A fixed board in the middle of a dining table has two raw plywood edges that show at the table's sides. This strip covers one of them. The plywood is 18 mm thick and 826 mm wide, and the finished board must be 850 mm wide. Each edge to be covered is 360 mm long and has a groove at mid-thickness, 6 mm wide and 6.5 mm deep, open at both ends.

Sliding panels close against the board's other two edges, so nothing may project past the 360 mm. Hands and sleeves brush the outside. Homes are dry in winter and damp in summer. There are two to a table, which makes 1,000 a year.

The ends must finish flush with edges that other panels close against, so the strip is cut square at 360 mm and has no mitres. It is solid ash, moulded in lengths, sawn, glued on and lacquered with the board.

A width of 12 mm on each side brings 826 mm up to 850 mm. The tongue is 5.8 mm thick in a 6 mm groove and 6 mm long in a 6.5 mm one. That sets the strip's height on the panel and leaves room for glue.

Only the two outer long edges are rounded, to 2 mm, because only those are touched. The inner edges stay sharp so that the joint with the veneer closes. Across the grain there is just 12 mm of solid wood, too little for seasonal movement to matter.

The part in FreeCAD (millimetres):

```python
"""Board lipping."""

import FreeCAD as App
import Part
from FreeCAD import Vector

LENGTH = 1230
PANEL_T = 18
LEAF_L = 435
BOARD_L = LENGTH - 2 * LEAF_L
LIP_R = 2
LIP_W = 12
LIP_GROOVE_W, LIP_TONGUE_L, GLUE_GAP = 6, 6, 0.1  # a tongue sets each lipping's height on its panel
LIP_TONGUE_T = LIP_GROOVE_W - 2 * GLUE_GAP

tongue = Part.makeBox(
    BOARD_L,
    LIP_TONGUE_L,
    LIP_TONGUE_T,
    Vector(-BOARD_L / 2, LIP_W, (PANEL_T - LIP_TONGUE_T) / 2),
)

lipping = Part.makeBox(BOARD_L, LIP_W, PANEL_T, Vector(-BOARD_L / 2, 0, 0))
front_edges = [
    e
    for e in lipping.Edges
    if abs(e.CenterOfMass.x) < 1e-6 and abs(e.CenterOfMass.y) < 1e-6
]
lipping = lipping.makeFillet(LIP_R, front_edges)
lipping = lipping.fuse(tongue).removeSplitter()

result = lipping
Part.show(result)
```
